Two upright pivots in an animatronic figure, one for the neck and one for the tail, are each swung by a rod acting on a lever; 40 levers are needed a year. Take the pivot's axis as datum. The lever is fixed to a 30 mm shaft and to an upright steel face of the moving link, 56 mm ahead: on the neck a plate 250 mm wide, on the tail a 60 mm square tube, which is flat over 40 mm. The rod end, 12 mm bore, sits 110 mm to the side of the axis, 7 mm below the lever. Behind the axis stands a fixed plate: its front face is 36.5 mm back and its edge 70 mm to the side, at the lever's own height. The link swings 20° each way and must not touch that plate. A hard sideways pull on the link can bring 600 N m, which is 5.5 kN at the rod.

The fixed plate's edge shapes this lever. An arm with straight sides from hub to pin would run into the edge by about 9 mm at full swing. The rear side is therefore hollowed with a 14 mm radius, so that the arm leans forward there, and it clears the edge by nearly 3 mm at 20°.

What is lost behind is made up in front, where the plate runs out to a straight edge, 100 mm long, welded to the link's face: over its whole length on the neck, over the tube's flat 40 mm on the tail. The torque then goes into the link directly as well as through the shaft. At the hollow the arm is still about 45 mm wide. 5.5 kN x 54 mm on 12 x 45 mm gives 73 MPa.

It is laser-cut from 12 mm S355, which gives the M12 pin screw a full diameter of thread. The shaft's hole is 30.4 mm, to slip over for welding. The thread is masked for painting.

The model, in build123d:

```python
"""Yaw lever. Cranked forward, so that it passes the fixed plate's edge."""

import math
from collections import namedtuple
from itertools import pairwise
from build123d import *

YOKE_REACH = 56  # from the pivot's axis to the moving link's face
THICK = 12  # plate that takes M10 and M12 threads


def polar(length, angle, start=(0, 0)):
    return start[0] + length * math.cos(math.radians(angle)), start[1] + length * math.sin(math.radians(angle))


def bearing_of(a, b):
    return math.degrees(math.atan2(b[1] - a[1], b[0] - a[0]))


def belt(*rounds):
    """The outline that runs counter-clockwise round circles (x, y, r); a negative r is a hollow corner, 0 a sharp one."""
    ends = []
    for (ax, ay, ar), (bx, by, br) in pairwise([*rounds, rounds[0]]):
        out = bearing_of((ax, ay), (bx, by)) - math.degrees(math.acos((ar - br) / math.dist((ax, ay), (bx, by))))
        ends.append((polar(ar, out, (ax, ay)), polar(br, out, (bx, by))))
    edges = []
    for (a, b), (c, _) in pairwise([*ends, ends[0]]):
        edges.append(Edge.make_line(a, b))
        if math.dist(b, c) > 0.001:
            edges.append(Edge.make_tangent_arc(b, Vector(b) - Vector(a), c))
    return Face(Wire(edges))


PIVOT_SHAFT = 30
BOARD_LIFT = 8
Kit = namedtuple("Kit", "pin plate gap crank hub lobe proud spacer screw key set_screw rod_end nut lift")
HEAVY = Kit(12, THICK, 10, 20, 26, 16, 2, (18, 7), 35, (8, 7, 25, 4), (6, 12), (16, 12, 30, 22.23, 50, 22, 17.5, 19), (18, 6), BOARD_LIFT)
Gearmotor = namedtuple("Gearmotor", "name kit width wheel worm reach motor length shaft circle screw screw_length torque rpm slips", defaults=(None,))
MEDIUM = Gearmotor("Medium", HEAVY, 92, 60, 50, 80, 88, 170, 25, 85, 8, 25, 61, 18, 80)
Drive = namedtuple("Drive", "motor pivot lever angle centre throw rod heading switch")
NECK_YAW_DRIVE = Drive(MEDIUM, (0, 0), 110, 90, (-294, 101), 38, 294, 180, 90)


def plate(outline, thick, holes=(), windows=()):
    """A flat piece on z = 0; holes are (diameter, centres)."""
    with BuildPart() as piece:
        with BuildSketch():
            add(outline)
            for diameter, centres in holes:
                with Locations(*centres):
                    Circle(diameter / 2, mode=Mode.SUBTRACT)
            for window in windows:
                add(window, mode=Mode.SUBTRACT)
        extrude(amount=thick)
    return piece.part


YOKE_EDGE = [(YOKE_REACH, -50, 0), (YOKE_REACH, 50, 0)]
ON_PIVOT = (PIVOT_SHAFT + 0.4, [(0, 0)])

pin = (0, -NECK_YAW_DRIVE.lever)
outline = belt((0, 0, 28), (-14, -52, -14), (*pin, HEAVY.lobe), *YOKE_EDGE)

result = plate(outline, THICK, [ON_PIVOT, (HEAVY.pin, [pin])])
```
